- Upper deck of a quadcopter, carrying battery and camera bracket. Datum: aircraft centre, +y aft.
- M3 standoffs beneath at (±15.7, -70.5), (±10.5, ±36.5) and (±10, 89).
- Battery on top: 576 g, 37.5 wide, y = -29 to 82, over a 1.5 mm pad. It presses with up to 40 N. The screws at (±10.5, 36.5) lie under it.
- Two 15 mm straps loop round plate and battery at y = -6.5 and 67.
- Camera cheeks 1.84 to 2.16 thick end in tabs 8 long, centred at (±11, -67), which this plate locates.
- A plug of 15.5 x 8.1 and two 4.2 mm leads pass through behind y = 63. The leads are tied down near y = 45, by a tie 2.5 wide.
- Propellers turn at this level: radius 87.7 about (±115, ±98).
- 400 a year.

The screws under the battery must lie flush, and that sets the thickness. Their countersinks are 1.8 mm deep, so a 3 mm plate keeps 1.2 mm beneath them where 2 mm would keep 0.2. Bending under 40 N is slight.

The plate is 37 mm wide along the battery, so the straps pull straight down its flanks, and the blade tips stay 11 mm away. It narrows to 31 mm between battery and nose.

6061-T6 sheet is routed in one set-up, countersinks included. The tail window is 20 mm across at its widest, enough for the plug, and lies on the centre line, where the leads are farthest from the blades. Slots of 5 x 2.2 mm at x = ±15.2 take the tie.

The cheeks' slots are 2.25 x 8.15 mm, which accepts the thickest sheet. Their corners are relieved sideways, so that the cutter's radius doesn't hold the tabs off.

The model, in FreeCAD:

```python
"""Top plate."""

import math
import FreeCAD as App
import Part
from FreeCAD import Vector

TOP_T = 3
M3_HOLE = 3.2
QUARTERS = [(-1, -1), (1, -1), (1, 1), (-1, 1)]
MID_POST_AT = (10.5, 36.5)
FRONT_POST_AT, REAR_POST_AT = (15.7, -70.5), (10, 89)
TAIL_Y, COUNTERSINK_D = 93.5, 6.8
BROW_EDGE = [(17, -74.5, 3), (20, -71.5, 3), (20, -65, 4), (15.5, -58, 6)]
TOP_EDGE = [*BROW_EDGE, (15.5, -28, 8), (18.5, -19, 6), (18.5, 78, 6), (14.5, 85, 6), (14.5, TAIL_Y, 3)]
TOP_WINDOW = [(5, 63), (10, 68), (10, 75), (6.5, 81), (5, 88.5)]  # passes the XT60, and the supply leads behind the pack
TIE_AT = (15.2, 45)
TIE_SLOT = (5, 2.2)
CAGE_GAP = 20
CAGE_T = 2
TAB_L = 8
TOP_TAB_Y = -67
TAB_PLAY = 0.25
TAB_END_PLAY = 0.15
TAB_RELIEF = 0.8
SLOT_SHIFT = 0.05  # thick cheeks grow outward from the camera, so most of the play lies there


def line(start, end):
    return Part.LineSegment(Vector(*start), Vector(*end)).toShape()


def arc(start, middle, end):
    return Part.Arc(Vector(*start), Vector(*middle), Vector(*end)).toShape()


def outline(corners, radius=0):
    """A face through corners (x, y) or (x, y, radius)."""
    points = [Vector(corner[0], corner[1], 0) for corner in corners]
    bends = []
    for i, corner in enumerate(corners):
        r = (*corner, radius)[2]
        here = points[i]
        back = (points[i - 1] - here).normalize()
        ahead = (points[(i + 1) % len(points)] - here).normalize()
        half = back.getAngle(ahead) / 2
        reach = r / math.tan(half)
        middle = here + (back + ahead).normalize() * (r / math.sin(half) - r)
        bends.append((r, here + back * reach, middle, here + ahead * reach))
    edges = []
    for i, (r, start, middle, end) in enumerate(bends):
        edges.append(line(bends[i - 1][3], start))
        if r:
            edges.append(arc(start, middle, end))
    return Part.Face(Part.Wire(edges))


def across(corners):
    """The same corners on the other side of the centre line."""
    return [(-x, *rest) for x, *rest in reversed(corners)]


def whole(half):
    return [*half, *across(half)]


def pair(place):
    return [(side * place[0], place[1]) for side in (-1, 1)]


def four(place):
    return [(sx * place[0], sy * place[1]) for sx, sy in QUARTERS]


FRONT_MID_POSTS, REAR_MID_POSTS = four(MID_POST_AT)[:2], four(MID_POST_AT)[2:]
CAGE_X = (CAGE_GAP + CAGE_T) / 2
SLOT_X = CAGE_X + SLOT_SHIFT


def tie_slot():
    """A round-ended slot along y."""
    r = TIE_SLOT[1] / 2
    y = TIE_SLOT[0] / 2 - r
    return Part.Face(Part.Wire([
        line((r, -y), (r, y)),
        arc((r, y), (0, y + r), (-r, y)),
        line((-r, y), (-r, -y)),
        arc((-r, -y), (0, -y - r), (r, -y)),
    ]))


def tab_slot():
    """Takes a tab of the cage from the thickest sheet; the cutter runs out sideways at its four corners."""
    width, length = CAGE_T + TAB_PLAY, TAB_L + TAB_END_PLAY
    x, end = width / 2, length / 2
    mid, neck = end - TAB_RELIEF, end - 2 * TAB_RELIEF
    out = x + TAB_RELIEF
    return Part.Face(Part.Wire([
        line((x, -neck), (x, neck)),
        arc((x, neck), (out, mid), (x, end)),
        line((x, end), (-x, end)),
        arc((-x, end), (-out, mid), (-x, neck)),
        line((-x, neck), (-x, -neck)),
        arc((-x, -neck), (-out, -mid), (-x, -end)),
        line((-x, -end), (x, -end)),
        arc((x, -end), (out, -mid), (x, -neck)),
    ]))


up = Vector(0, 0, TOP_T)
plate = outline(whole(TOP_EDGE)).extrude(up)

cutters = [outline(whole(TOP_WINDOW), 2).extrude(up)]
tie = tie_slot().extrude(up)
cutters += [tie.translated(Vector(x, y, 0)) for x, y in pair(TIE_AT)]
slot = tab_slot().extrude(up)
cutters += [slot.translated(Vector(x, y, 0)) for x, y in pair((SLOT_X, TOP_TAB_Y))]
for x, y in [*pair(FRONT_POST_AT), *FRONT_MID_POSTS, *pair(REAR_POST_AT), *REAR_MID_POSTS]:
    cutters.append(Part.makeCylinder(M3_HOLE / 2, TOP_T + 2, Vector(x, y, -1)))
plate = plate.cut(cutters)

sink_r = COUNTERSINK_D / 2
for x, y in REAR_MID_POSTS:  # flush under the pack
    plate = plate.cut(Part.makeCone(0, sink_r, sink_r, Vector(x, y, TOP_T - sink_r)))

result = plate.removeSplitter()
Part.show(result)
```
